An emergency stop button sits in the rear rim of a robot's top ring, where people hit it from above. This part carries it. Two are needed each year.

Datum: top face of the 3 mm ring plate below, robot's axis, and the radius through the button.

- Button: 188 mm out, seat 15 mm up. It needs a 16.2 mm hole in sheet of up to 3 mm, has a 20 mm collar above, and a nut 20 mm across and 4 mm thick below. Its tags reach 17 mm below the seat, into a notch in the plate.
- Plate: M3 threads 29 mm either side, 184 mm out. Other screw heads begin 45 mm either side.
- Surrounding cover: an opening 43 mm wide that ends 205.5 mm out; its top is level with the seat.
- A microphone plate ends 170 mm out.
- Load: 200 N straight down on the button.
- The button must stand out as an emergency stop.

The blow has to go into the ring plate and not into the cover. A hat-shaped bridge does that: laser-cut from 2 mm 5052, bent four times, and powder coated yellow so that the red button stands out.

The crown is 40 mm wide and 32 mm deep. That leaves 1.5 mm to the cover at the sides and outer edge, and 2 mm to the microphone plate. Its top is 15 mm up, level with the cover.

The weakest section is across the 16.2 mm hole, where 15.8 mm of width is left: 15.8 × 2²/6 = 10.5 mm³. Half the load, 100 N, comes in round the collar's edge, on average 12.6 mm from the middle of the leg's sheet. That gives 1,260/10.5 = 120 MPa, below the sheet's yield of about 160 MPa, even if the legs gave no stiffness.

The feet turn outward, to 36 mm either side, short of the neighbouring screw heads. Their 3.6 mm holes sit 4 mm inward of the button's centre, over the plate's threads.

CAD program (build123d, mm):

```python
"""Top stop bracket. A yellow hat on the ring plate, which takes the blow on the top stop button; the underside of its crown is z = 0, 13 mm above the plate. The button's axis is x = y = 0, and -y points away from the robot's axis"""

import math
from build123d import *

PLATE = 3
SHEET = 2
WIDE = {3: 3.6, 4: 4.8}  # clearance holes, ISO 273 coarse series, for bent and printed pieces
RING_H = 150
TOP_Z = 835
HIGH_FORMER_Z = 892
STOP_FOOT = 14
TOP_STOP_R = 188
TOP_STOP_Z = TOP_Z + RING_H / 2
TOP_STOP_HOLE = 16.2
TOP_STOP_SEAT = (40, 32)
TOP_STOP_SCREW_R = 184
ONWARD = (Align.CENTER, Align.MIN)


def bend_radius(t):
    return 4 if t == PLATE else t


def bend(edge, width, angle, t):
    """An edge bend. edge lies on the sheet's underside with y pointing off it; gives the like plane of the flange beyond."""
    centre = edge.origin + edge.z_dir * (bend_radius(t) + t if angle > 0 else -bend_radius(t))
    with BuildSketch(Plane(edge.origin, edge.x_dir, -edge.y_dir), mode=Mode.PRIVATE) as section:
        Rectangle(width, t, align=ONWARD)
    revolve(section.sketch, Axis(centre, edge.x_dir * math.copysign(1, angle)), abs(angle))
    about = Axis((0, 0, 0), edge.x_dir)
    return Plane(centre + (edge.origin - centre).rotate(about, angle), edge.x_dir, edge.z_dir.rotate(about, angle))


def edge_at(x, y, way):
    """The edge of a flat sheet through x, y that looks along way."""
    return Plane((x, y, 0), (way[1], -way[0], 0), (0, 0, 1))


def flange(edge, width, length, angle, t, holes=(), corner=3):
    """A bend and a straight flange with round corners; holes are (along, out, diameter)."""
    plane = bend(edge, width, angle, t)
    with BuildSketch(plane, mode=Mode.PRIVATE) as leg:
        Rectangle(width, length, align=ONWARD)
        fillet(leg.vertices().group_by(Axis.Y)[-1], corner)
        for x, y, d in holes:
            with Locations((x, y)):
                Circle(d / 2, mode=Mode.SUBTRACT)
    extrude(leg.sketch, t, dir=plane.z_dir)
    return plane


def holes(d, places):
    """Round holes in the open sketch."""
    with Locations(*places):
        Circle(d / 2, mode=Mode.SUBTRACT)


SHEET_BEND, PLATE_BEND = (t + bend_radius(t) for t in (SHEET, PLATE))  # from a flange's outer face to the start of its bend

(width, depth), leg = TOP_STOP_SEAT, TOP_STOP_Z - HIGH_FORMER_Z - PLATE - 2 * SHEET_BEND
with BuildPart() as part:
    with BuildSketch():
        Rectangle(width - 2 * SHEET_BEND, depth)
        holes(TOP_STOP_HOLE, [(0, 0)])
    extrude(amount=SHEET)
    for s in (1, -1):
        down = bend(edge_at(s * (width / 2 - SHEET_BEND), 0, (s, 0)), depth, -90, SHEET)
        with BuildSketch(down):
            Rectangle(depth, leg, align=ONWARD)
        extrude(amount=SHEET, dir=down.z_dir)
        flange(down.shift_origin(down.origin + down.y_dir * leg), depth, STOP_FOOT, 90, SHEET, [(s * (TOP_STOP_SCREW_R - TOP_STOP_R), STOP_FOOT / 2, WIDE[3])])

result = part.part
```
